- Carries the three number rings of a hand pipette's volume counter, and keeps the clip of its detachable head in place. One per pipette, 20,000 a year.
- Datum: a step facing down in the handle's bore. Below it is an M20 × 1 thread; above it the bore narrows from 18.7 to 18.5 mm at 13 mm. Everything enters from below.
- Two number rings start at 13 and 20 mm, each 6.9 mm high, with bores narrowing upward from 10.8 to 10.66 mm. They turn freely.
- The units ring starts at 27 mm, bore 10.5 to 10.36 mm, and rests on this part at 33.5 mm. A detent presses it down with an estimated 6.3 N at most.
- A 6 mm hexagon spindle and a 7 mm washer slide through the middle.
- The head's clip, 15.2 mm across, lies 4 to 5 mm below datum. It comes off if it shifts 1.6 mm sideways. A washer turns directly beneath it. The neck that carries the clip is 13.5 mm across and ends 2 mm below datum, inside this part.

Three rings need a common axle, the units ring needs its own support, and the clip needs a fence. One hollow moulding in PBT-GF30 does all three.

- **Thread:** 4.5 mm of M20 × 1 pulls the seat against the handle's step, which fixes the height of every ring. It ends 0.5 mm above the turning washer. Two slots in the lower edge take the assembly key.
- **Arbor:** it starts at 10.6 mm diameter and tapers upward with the mould's draft, about 0.1 mm a side inside the lowest ring and the units ring. Its wall is 1.1 mm, and its bore of at least 7.9 mm clears the 7 mm washer.
- **End face:** the units ring stands on it at 33.5 mm, so the detent's force does not clamp the two number rings below. The shoulder under them leaves 0.1 mm.
- **Skirt:** its 16.4 mm mouth surrounds the upper half of the clip. The clip can shift only 0.6 mm, less than the 1.6 mm it needs to escape.

The part in build123d (millimetres):

```python
"""Counter seat, upright as fitted. Its lower edge is z = 0, 4.5 mm below the datum step.

BORE_Z, CLIP_Z, SEAT_Z, COUNTER_Z and UNITS_Z are heights from the handle's foot; the datum step is at BORE_Z.
"""

from math import radians, tan
from build123d import *

DRAFT = 0.6
SLOPE = tan(radians(DRAFT))
PLAY = 0.1
ON = (Align.CENTER, Align.CENTER, Align.MIN)
ADAPTER_D = 20
ADAPTER_H = 8
WAVE_H = 4
SHIM_T = 1
CLIP_Z = ADAPTER_H + WAVE_H + SHIM_T
SEAT_Z = CLIP_Z + 0.5
BORE_R = 9.37
BORE_Z = 18
COUNTER_Z = 31
RING_PITCH = 7
ARBOR_R = 5.3
UNITS_Z = COUNTER_Z + 2 * RING_PITCH
THRUST_Z = 6.5


def turned(*points, mode=Mode.ADD, arc=360, toward=None):
    """Revolves (radius, z) corners about Z: all round, or a sector centred on an angle."""
    with BuildSketch(Plane.XZ.rotated((0, 0, 0 if toward is None else toward - arc / 2))) as section:
        Polygon(*points, align=None)
    return revolve(section.sketch, Axis.Z, arc, mode=mode)


def slab(x0, x1, width, z0, z1, y=0, mode=Mode.ADD):
    with Locations(((x0 + x1) / 2, y, z0)):
        return Box(abs(x1 - x0), width, z1 - z0, align=ON, mode=mode)


def bore_r(z):
    return BORE_R - SLOPE * (z - BORE_Z)


band, top, end = BORE_Z - SEAT_Z, COUNTER_Z - PLAY - SEAT_Z, UNITS_Z + THRUST_Z - SEAT_Z
nose = ARBOR_R - SLOPE * (end - 1 - top)
with BuildPart() as seat:  # M20 x 1, screwed against the step in the handle; the rings turn on its hollow arbor
    turned((8.2, 0), (ADAPTER_D / 2, 0), (ADAPTER_D / 2, band), (BORE_R - PLAY, band), (bore_r(COUNTER_Z) - PLAY, top), (ARBOR_R, top),
           (nose, end - 1), (nose - 0.45, end), (3.95, end), (4.2, top - 1.4), (7.8, top - 1.4))
    slab(-1, 1, ADAPTER_D, 0, 1.2, mode=Mode.SUBTRACT)  # slots for the assembly key

result = seat.part
```
